- Job: throws snow out of a small drum and up a chute, at least 1 m.
- Datum: the motor's face; distances run forward along the shaft.
- Shaft: 4 mm, ending at 10, with a flat 1.5 mm from its centre from 2.5 onward.
- Drum: 38 mm inside, floor at 1.5, open front at 13.5, where snow comes in through a 32 mm hole.
- Two screw heads stand on the floor up to 2.9, 7.5 mm from the axis and 4.6 mm across.
- 6,800 rpm; of the two in each machine, one turns left and the other right.
- Motor torque 0.012 Nm, 0.035 at worst.
- Wet snow, -10 °C. 20 a year.

Both directions of turn have to be served, so the five blades are straight and radial, and one part fits either drum.

It is 36.8 mm across, which leaves 0.6 mm to the drum's wall. At 6,800 rpm the tips run at 13 m/s, well above the 3.1 m/s that a 1 m throw needs before losses.

The back plate is dished. Out to a 10 mm radius it stands at 3.5 mm, 0.6 mm clear of the screw heads, and beyond them it drops to 2.1 mm, so little snow packs behind it. The blades end at 12.9 mm, 0.6 mm short of the drum's mouth.

Plate and blades are 1.2 mm thick: 0.035 Nm is only 1.9 N at the tips. The 8 mm hub has a D-shaped bore with 0.1 mm all round for glue.

Dish, hub and blades are printed in one piece in PA12 powder and painted, with the bore masked.

CAD program (build123d, mm):

```python
"""Impeller. Glued on the motor's D-shaft."""

from build123d import *

DRUM_R = 20.5
DRUM_DEPTH = 13.5
DRUM_WALL = 1.5
IMPELLER_PLAY, IMPELLER_T, IMPELLER_BLADES = 0.6, 1.2, 5
ROTOR_MOTOR = dict(d=20, l=41, gearbox=16, flats=15.4, bush=7, holes=15, tabs=6)
ROTOR_SHAFT_D = 4
CUT = Mode.SUBTRACT


def polygon(points):
    """A face through the points, looking up whichever way they run."""
    area = sum(a[0] * b[1] - a[1] * b[0] for a, b in zip(points, [*points[1:], points[0]]))
    return Face(Wire.make_polygon(points if area > 0 else points[::-1]))


def pad(face, plane, start, end, mode=Mode.ADD):
    """Extrudes a sketch from start to end along the plane's normal."""
    extrude(plane.offset(start) * face, amount=end - start, dir=plane.z_dir, mode=mode)


def lathe(*profile):
    """Revolves (radius, z) points about z."""
    revolve(Plane.XZ * polygon(profile), Axis.Z)


r, t, front = DRUM_R - DRUM_WALL - IMPELLER_PLAY, IMPELLER_T, DRUM_DEPTH - IMPELLER_PLAY
rim, dish, knee = DRUM_WALL + IMPELLER_PLAY, DRUM_WALL + 2, ROTOR_MOTOR["holes"] / 2 + 2.5
with BuildPart() as part:
    lathe((0, dish), (knee, dish), (knee + 2, rim), (r, rim), (r, rim + t), (knee + 2.4, rim + t), (knee + 0.4, dish + t), (4, dish + t), (4, 10), (0, 10))
    for k in range(IMPELLER_BLADES):
        blade = polygon([(3, dish + 0.5), (knee, dish + 0.5), (knee + 2, rim + 0.5), (r - 0.1, rim + 0.5), (r - 0.1, front), (knee, front), (3, 9.5)])
        pad(blade, Plane.XZ.rotated((0, 0, 360 * k / IMPELLER_BLADES)), -t / 2, t / 2)
    with BuildSketch():
        Circle(ROTOR_SHAFT_D / 2 + 0.1)
        with Locations((0, 2.6)):
            Rectangle(5, 2, mode=CUT)
    extrude(amount=DRUM_DEPTH, mode=CUT)

result = part.part
```
